Under a vehicle's vertical tow pin stands a coil spring that pushes the pin up. Something has to hold the spring's lower end. Sizes are from the pin's axis and the floor.

The spring is 19 mm outside and seats at height 23, pressing with up to 53 N. A guide rod inside it has an M4 thread in its base, on the axis. The lowered pin's tail comes down to 25, and nothing on the vehicle may hang below 20.

Chassis walls stand at y ±56, but have no fixings for a foot. The nearest structure that has them is a vertical bracket web with its face at x 71, toward the pin. It has M5 nuts at y ±22, height 40. The foot must come off from below for changing the spring. It works in floor dust. 300 a year.

Between ground clearance and the pin's tail there are 5 mm. A 3 mm sheet fills 21.5 to 24.5 and leaves 0.5 mm under the pin, so the foot is a bent angle of S235, laser cut and zinc plated.

The floor leg runs from 18 mm beyond the axis back to the web; the upright leg is 30 high and has two 5.5 mm holes for the M5 screws, 18.5 mm above the foot's underside. The guide rod's screw is countersunk from below, so its head lies flush with the leg's underside.

The leg is a cantilever. At 64 wide, 54 N at 68 mm (the spring's 53, and 1 for its higher seat) gives 3.7 N m on 96 mm³, or 38 MPa, and the seat sinks by about 0.3 mm. The spring does not notice that.

The ground clearance would. The leg's own bending lowers its free edge by 0.4 mm. The web is 3 mm sheet too, 92 wide, and bends below and above the pin's motor. That tips the foot by about 0.007 rad, which is 0.5 mm more at the axis and 0.6 mm more at the free edge. In all the leg sinks 0.8 mm at the axis and 1 mm at the edge. From the 20 mm line it would hang that far too low, and from 21 its edge would just touch the line. So the underside starts at 21.5, and under load the edge stays at about 20.5. The 0.5 mm under the pin grows to about 1 mm when the pin is down, as the spring then presses the leg away from it. The spring seats at 24.5 instead of 23, which presses it 1.5 mm shorter and adds less than 1 N.

The part in CadQuery (millimetres):

```python
"""Spring foot."""

import cadquery as cq

CLEAR = {3: 3.4, 4: 4.5, 5: 5.5, 6: 6.6}
SINK = {4: 9, 5: 11.2, 6: 13.5}  # countersinks for ISO 10642
SKIRT = 20  # ground clearance
LEG_LOW = SKIRT + 1.5  # the spring presses the leg's free edge down by about 1
WALL = 3
PIN_WEB_X = 71
PIN_FOOT_SCREWS = [(-22, 40), (22, 40)]

foot = (
    cq.Workplane("XZ")
    .polyline(
        [
            (-18, LEG_LOW),
            (PIN_WEB_X, LEG_LOW),
            (PIN_WEB_X, LEG_LOW + 30),
            (PIN_WEB_X - WALL, LEG_LOW + 30),
            (PIN_WEB_X - WALL, LEG_LOW + WALL),
            (-18, LEG_LOW + WALL),
        ]
    )
    .close()
    .extrude(32, both=True)
    .edges(cq.selectors.NearestToPointSelector((PIN_WEB_X, 0, LEG_LOW)))
    .fillet(2 * WALL)
    .edges(cq.selectors.NearestToPointSelector((PIN_WEB_X - WALL, 0, LEG_LOW + WALL)))
    .fillet(WALL)
)
foot = foot.faces("<Z").workplane(origin=(0, 0, LEG_LOW)).cskHole(CLEAR[4], SINK[4], 90)
foot = (
    foot.faces(">X")
    .workplane(origin=(PIN_WEB_X, 0, 0))
    .pushPoints(PIN_FOOT_SCREWS)
    .hole(CLEAR[5], WALL)
)

result = foot
```
